- Ties the free lower front end of a robot's right plastic fender to a steel stay.
- Datum: the stay's 4.5 mm hole, on its top face; outboard, forward and up are positive.
- Stay: 3 mm thick, 20 mm wide at its tip, which ends 10 mm outboard.
- Fastener: a 4.2 x 16 tapping screw, from below.
- Fender: painted ABS, 3 mm thick. Its curved inside, supplied as a surface, lies about 58 mm outboard at 25 mm rearward, and about 34 at 25 mm forward.
- Load: 50 N on the fender's foot, from any side; shaking on the road.
- Spray and stones; -10 to 45 °C.
- 100 a year.

No stock section fits a fender that curves both ways, and a hundred a year won't pay for a mould. So the block is printed, in ABS, because the fender is ABS and the two can be joined with solvent. No screw then shows in the paint.

Its outer face follows the fender's inside at a distance of 0.1 mm, the room for the bond. The block is 50 mm long and 20 high, so the joint covers about 1,000 mm²: 50 N in a straight pull is only 0.05 MPa on it.

The underside is flat and rests on the stay. A 3.4 mm hole runs right through for the tapping screw, which gets 13 mm of grip above the 3 mm stay. The block reaches 10 mm inboard of the hole, so over 8 mm of plastic surrounds the screw.

The model, in CadQuery:

```python
"""Right fender cleat, in the robot's frame: the stay's hole is at x -530, y 280, its top face at z 235. Forward is -x, outboard +y, up +z."""

import math
import cadquery as cq

AXLE_X = 290
AXLE_Z = 175
SHELL = 3
BODY_Y = 318
FLARE = 23
FLARE_R = 243
FLARE_RUN = 35
NOSE_Y = 296
FENDER = [(-572, 222), (-572, 277), (-510, 352)]
CLEAT = 20
STAY_X, STAY_Y, STAY_Z, END_CLEAT_L, BOND_LINE = 530, 280, 235, 50, 0.1  # the stay's hole and top face, the block's length, the gap for the bond
INSET = SHELL + BOND_LINE


def rounded(points, inset=0):
    """A polygon of (x, y) and (x, y, corner radius), with its outline moved inward by inset."""
    corners = [cq.Vector(*p[:2]) for p in points]
    face = cq.Face.makeFromWires(cq.Wire.makePolygon(corners, close=True))
    for corner, (_, _, *radius) in zip(corners, points):
        if radius:
            vertex = min(face.Vertices(), key=lambda v: (v.Center() - corner).Length)
            face = face.fillet2D(radius[0], [vertex])
    return cq.Sketch().face(face.outerWire().offset2D(-inset, "intersection")[0])


# The inside of the flare around the front wheel
toe = FLARE_R + FLARE_RUN
flare = (
    cq.Workplane("XY", origin=(-AXLE_X, BODY_Y, AXLE_Z))
    .placeSketch(
        rounded(
            [(toe + 50, -80), (toe + 30, -2), (toe, 1.5, 45), (FLARE_R, FLARE, 40), (-INSET, FLARE), (-INSET, -80)],
            INSET,
        )
    )
    .revolve(360, (0, 0, 0), (0, 1, 0))
)

# The fender's outline, sloping inward at 45 degrees; drawn as (z, x)
(x1, z1), (x2, z2), (x3, z3) = FENDER
front_fender = (
    cq.Workplane("ZX", origin=(0, NOSE_Y + 5 - 65, 0))
    .placeSketch(
        rounded(
            [(98, -515), (z1, x1, 60), (z2, x2, 60), (z3, x3), (z3, 100), (98, 100)],
            INSET * math.sqrt(2) - 65,
        )
    )
    .extrude(110, taper=45)
)

# A block that follows the inside of the side, over a stay
inner_y = STAY_Y - CLEAT / 2
result = (
    cq.Workplane("XY", origin=(-STAY_X, inner_y, STAY_Z))
    .box(END_CLEAT_L, BODY_Y + FLARE - inner_y, CLEAT, centered=(True, False, False))
    .intersect(flare)
    .intersect(front_fender)
    .cut(cq.Workplane("XY", origin=(-STAY_X, STAY_Y, STAY_Z)).circle(3.4 / 2).extrude(CLEAT))
)
```
